Hot air from a chiller must reach a grille in the cart's rear wall without being drawn in again. The chiller's outlet is 270 mm wide and runs from 32 to 258 mm above the cart's sheet floor; its back stands 145 mm before the rear wall. Water ports stand 10 mm out of that back, from 153 mm right of the middle outward. The chiller rests on two 20 mm square bars that lie across the floor, the rear one 30 mm in from its back. The grille's slots spread 139 mm to each side of the middle, from 26 to 261 mm high. Cords cross at 272 mm. The floor ends at the rear wall in an upright lip, 19 mm high and about 7 mm deep with its bend. Two identical pieces per cart should close the passage at both sides and on top, so 300 are needed a year; floor and wall are mild steel.

Each piece is half a hood: one side wall and half the roof, from a single fold in 1.52 mm DC01. Sheet this thin is enough for warm air at low pressure, and it welds to the floor and rear wall.

The side stands 144 mm from the middle. Inside, that leaves 7.5 mm beside the chiller's outlet and about 3 mm beside the grille. The roof is 267 mm above the floor, over the slots and under the cords. At 143 mm long it stops 2 mm short of the chiller, which can then be slid out to the right; to the left, its water ports would catch on the hood's side.

The floor's lip needs a notch in the lower rear corner. Both ends have one, so the same piece, turned end for end, fits the other side. The unused notches at the chiller's end leak a little, as does the 0.5 mm seam in the roof. More escapes through the 2 mm gap at the chiller, about 16 cm², and sideways under its back edge, before the rear bar, about 12 cm². All together that is some 32 cm², against 500 cm² of open slots in the grille.

CAD program (CadQuery, mm):

```python
"""Air duct. Half of the hood between chiller and rear wall that keeps the hot air from the intakes; y from its middle, z from the ground, with the top of the cart's sheet floor at 90.66. A notch clears the floor's lip"""

import cadquery as cq

CART_HALF = 225
CART_L = 930
CART_BOTTOM = 88
SKIN, CHASSIS = 1.52, 2.66
TRAY_LIP = 22
RIM_GAP = 0.25
CHILLER = (400, 640, 250)
CHILLER_Y = 465
DUCT_HALF = 144
DUCT_TOP = 358
DUCT_GAP = 2

DUCT_L = CART_L - CHILLER_Y - CHILLER[1] / 2 - DUCT_GAP

floor, notch = CART_BOTTOM + CHASSIS, SKIN + 2 * CHASSIS + 1

duct = (
    cq.Workplane("XZ")
    .polyline([
        (DUCT_HALF, floor),
        (DUCT_HALF, DUCT_TOP),
        (RIM_GAP, DUCT_TOP),
        (RIM_GAP, DUCT_TOP - SKIN),
        (DUCT_HALF - SKIN, DUCT_TOP - SKIN),
        (DUCT_HALF - SKIN, floor),
    ])
    .close()
    .extrude(DUCT_L / 2, both=True)
)

# The bend, outside and inside
duct = duct.edges("|Y").edges(">X and >Z").fillet(2 * SKIN)
duct = (
    duct.edges("|Y")
    .edges(cq.selectors.NearestToPointSelector((DUCT_HALF - SKIN, 0, DUCT_TOP - SKIN)))
    .fillet(SKIN)
)

notches = (
    cq.Workplane("YZ")
    .pushPoints([(end * DUCT_L / 2, CART_BOTTOM) for end in (-1, 1)])
    .rect(2 * notch, 2 * (TRAY_LIP + 1))
    .extrude(CART_HALF)
)

result = duct.cut(notches)
```
